On top of a drone's fixed mast a satellite receiver with a compass sits under a small plastic dome. This piece carries both. Heights are from the mast's top.

- The mast has a Ø8.2 bore, 13 deep, and a countersunk hole for one M2 screw 4 below its top. That screw alone must hold the piece and set its direction.
- The receiver is 25 × 25, weighs 16 g, and needs a conducting plane beneath it, as broad as the dome allows.
- The dome's recess is Ø46.5 and 2 deep.
- The receiver must stand at least 25 above the mast, away from the rotor's magnets.
- A Ø1.2 lead runs down the middle to a round socket, Ø5.45 × 12, whose top end is held 7 below the mast's top.
- It flies in sun and dry air, and shakes at up to 74 Hz.

The yearly need is 200.

The conducting plane and the slim neck can be one turned piece, so I make it of 7075 and need no separate ground plate. The plate is Ø46 and 2 thick, which fills the dome's recess with room for glue. It stands 31 above the mast on a Ø9.4 neck that flares out toward the plate.

The spigot is Ø8.15 and 12 long, a close fit in the mast. Its bore is the awkward point. The socket needs Ø5.5, but that would leave only 1.3 mm of wall for the M2 thread. So I drill Ø5.5 from both ends and leave a Ø2.5 throat between them, where the screw enters. The thread then has about 2.8 mm of metal, and the Ø1.2 lead still passes. The throat's lower shoulder also stops the socket at the right depth.

The piece is anodised black after the cross hole is drilled.

CAD program (CadQuery, mm):

```python
"""Stem. Its plate is the ground plane of the receiver's patch antenna; one screw clocks and holds it."""

import cadquery as cq

PLAY = 0.05
LEAD = 0.3  # lead-in chamfers
STEM_SEAT = 8.2
STEM_SPIGOT = 12
STEM_KEY_Z = -4
STEM_BORE, STEM_THROAT, STEM_THROAT_L, DRILL_POINT = 5.5, 2.5, 7, 0.55  # the throat leaves a wall for the screw
STEM_NECK, STEM_H, PLATE_D, PLATE_T = 9.4, 31, 46, 2
STEM_FIT = (STEM_SEAT - PLAY) / 2

bore, throat = STEM_BORE / 2, STEM_THROAT / 2
stem = (
    cq.Workplane("XZ")
    .moveTo(STEM_FIT - LEAD, -STEM_SPIGOT)
    .lineTo(STEM_FIT, LEAD - STEM_SPIGOT)
    .lineTo(STEM_FIT, 0)
    .lineTo(STEM_NECK / 2, 0)
    .lineTo(STEM_NECK / 2, 7)
    .radiusArc((9.2, STEM_H), 68)
    .lineTo(PLATE_D / 2, STEM_H)
    .lineTo(PLATE_D / 2, STEM_H + PLATE_T)
    .lineTo(bore, STEM_H + PLATE_T)
    .lineTo(bore, 0)
    .lineTo(throat, -DRILL_POINT)
    .lineTo(throat, DRILL_POINT - STEM_THROAT_L)
    .lineTo(bore, -STEM_THROAT_L)
    .lineTo(bore, -STEM_SPIGOT)
    .close()
    .revolve(360, (0, 0, 0), (0, 1, 0))
)
key = cq.Workplane("XZ", origin=(0, 0, STEM_KEY_Z)).circle(2 / 2).extrude(-STEM_SEAT)

result = stem.cut(key)
```
